Users of a laboratory centrifuge set time and speed by two rotary encoders, often with gloves on, and need a grip for each; that makes 6,000 a year. The encoder's 6 mm shaft ends 12 mm above the panel's face and has a flat over its last 7 mm, which leaves 4.5 mm across, while its 7 mm bush stands 2 mm above the face and a 0.2 mm film covers the panel. Each click takes 10 N mm, the display window begins 24 mm from the shaft's axis, and the grip is wiped with 70% ethanol.

A gloved hand wants a large, light-running grip. At 30 mm across, a click of 10 N mm needs only 10 / 15 = 0.7 N at the rim, and 9 mm remain to the display window. Twelve shallow flutes give the fingers hold.

The knob is injection moulded in ABS as a hollow cap with 2 mm walls, which keeps the visible top from sinking as a solid knob's would. A small pocket above the bore leaves 2 mm there too. Round the pocket, though, the boss joins the top with a wall of 1.9 to 3.3 mm, where 60% of the top's thickness, 1.2 mm, is the usual limit, so a slight sink mark can still show over it. The mould therefore needs a fine matt texture on the top to hide it, and the first mouldings must be looked at for it. The hollow also clears the encoder's bush, and the foot runs 1 mm above the film, so it doesn't rub.

A boss inside takes the shaft. Its D-shaped bore is 5.93 mm across for a 6 mm shaft, and the flat carries the torque. The boss is slit so that it can open over the shaft, and is 8.6 to 8.8 mm across to take a spring ring, which keeps the grip when the plastic relaxes.

The part in CadQuery (millimetres):

```python
"""Knob."""

import math
import cadquery as cq

KNOB_D = 30
KNOB_H = 16
KNOB_FOOT = 1.2


def turned(*corners):
    """A section (radius, height) turned about z."""
    return cq.Workplane("XZ").polyline(corners).close().revolve(360, (0, 0, 0), (0, 1, 0))


def flatted(plane, d, flat):
    """A round with a flat, this far from its middle toward +y."""
    x = math.sqrt((d / 2) ** 2 - flat**2)
    return plane.moveTo(x, flat).threePointArc((0, -d / 2), (-x, flat)).close()


def knob_form(inset=0):
    return (
        turned(
            (0, KNOB_FOOT),
            (KNOB_D / 2 - inset, KNOB_FOOT),
            (KNOB_D / 2 - inset - 0.2, 5),
            (12 - inset, KNOB_H - inset),
            (0, KNOB_H - inset),
        )
        .faces(">Z")
        .edges()
        .fillet(2.5 - inset * 0.75)
    )


knob = knob_form()

# shallow finger flutes
flute = (
    cq.Workplane("XY")
    .circle(4.5)
    .extrude(13)
    .rotate((0, 0, 0), (0, 1, 0), -16.5)
    .translate((KNOB_D / 2 + 4.4, 0, 5))
)
for i in range(12):
    knob = knob.cut(flute.rotate((0, 0, 0), (0, 0, 1), i * 30))

knob = knob.cut(knob_form(2))
knob = knob.union(turned((0, 5.5), (4.3, 5.5), (4.4, KNOB_H - 1), (0, KNOB_H - 1)))

# grips the encoder's 6 mm D shaft
knob = knob.cut(flatted(cq.Workplane("XY", origin=(0, 0, 12)), 5.93, 1.47).extrude(-8))
knob = knob.cut(cq.Workplane(obj=cq.Solid.makeCone(2, 1.8, 2, pnt=cq.Vector(0, -0.7, 12))))

# a spring ring closes the slit boss
slit = (
    cq.Workplane("YZ")
    .polyline([(-0.5, 5), (0.5, 5), (0.35, 11), (-0.35, 11)])
    .close()
    .extrude(5, both=True)
)
knob = knob.cut(slit)

result = knob
```
